Design the hub for a foam throwing wheel, 3,000 a year. Zero is the wheel's middle; Z points to the motor.

The tyre is a foam ring with a 52 mm bore, 22 mm wide and centred on zero; it is bonded on. The motor's shaft is 5 mm thick and ends at Z −18. Its last 10 mm have a flat 0.5 mm deep. On the other side, screw heads on the motor's mount reach to Z 17.

The wheel runs at up to 6,000 rpm and takes at most 0.03 N m. It must run true, as its gap to the ball is set to tenths. Hall staff must be able to pull a worn wheel and fit a new one with a hex key, many times on the same shaft.

Torque is small: 0.03 N m on a flat 2 mm from the axis is 15 N. Running true and surviving repeated refits matter more.

A set screw threaded into plastic would soon strip. So the hub ends in a nose 7.9 mm thick that takes a standard 8 mm steel set collar. The collar has the thread, and its M4 screw passes through a 4.1 mm hole in the nose at Z −14, onto the shaft's flat.

The bore runs the full 29 mm from Z −18 to 11, which keeps the wheel from tilting on a 5 mm shaft. It is cored in the mould and reamed to size.

The rest is a light moulding in glass-filled nylon, chosen for stiffness: a 14 mm boss, a 3 mm web and a 2.6 mm rim. The mould parts at the web, and rim and boss have draft both ways from it. The rim's outside falls only 0.1 to 0.15 mm, which the bond fills.

The part in CadQuery (millimetres):

```python
"""Hub."""

import cadquery as cq

WHEEL_W = 22
HUB_D, HUB_RIM, HUB_WEB, HUB_BOSS, HUB_NOSE, HUB_SCREW_Z = 52, 2.6, (-6, -3), 14, -18, -14
COLLAR = 8, 16, 8  # DIN 705 set collar on the hub's nose: bore, outside, width; its screw passes through the nose to the shaft's flat
SHAFT_D = 5


def bore(plane, at, diameter, depth):
    """The room of a round hole that enters at a point."""
    return cq.Workplane(plane, origin=at).circle(diameter / 2).extrude(depth)


def hub_body():
    """The hub as moulded, before its holes; every wall has draft from the web."""
    rim, boss, nose, half, (low, high) = HUB_D / 2, HUB_BOSS / 2, COLLAR[0] / 2 - 0.06, WHEEL_W / 2, HUB_WEB
    section = [(0, HUB_NOSE), (nose - 0.08, HUB_NOSE), (nose, HUB_NOSE + COLLAR[2]), (boss - 0.1, HUB_NOSE + COLLAR[2]), (boss, low), (rim - HUB_RIM, low), (rim - HUB_RIM + 0.1, -half), (rim - 0.1, -half), (rim, sum(HUB_WEB) / 2),
               (rim - 0.15, half), (rim - HUB_RIM + 0.25, half), (rim - HUB_RIM, high), (boss, high), (boss - 0.25, half), (0, half)]
    return (
        cq.Workplane("XZ")
        .polyline(section)
        .close()
        .revolve(360, (0, 0, 0), (0, 1, 0))
        .edges("%CIRCLE")
        .filter(lambda e: min(abs(e.Center().z - z) for z in HUB_WEB) < 1e-4)
        .fillet(1)
    )


result = (
    hub_body()
    .cut(bore("XY", (0, 0, HUB_NOSE), SHAFT_D, WHEEL_W / 2 - HUB_NOSE))
    .cut(bore("ZX", (0, 0, HUB_SCREW_Z), 4.1, HUB_BOSS))
)
```
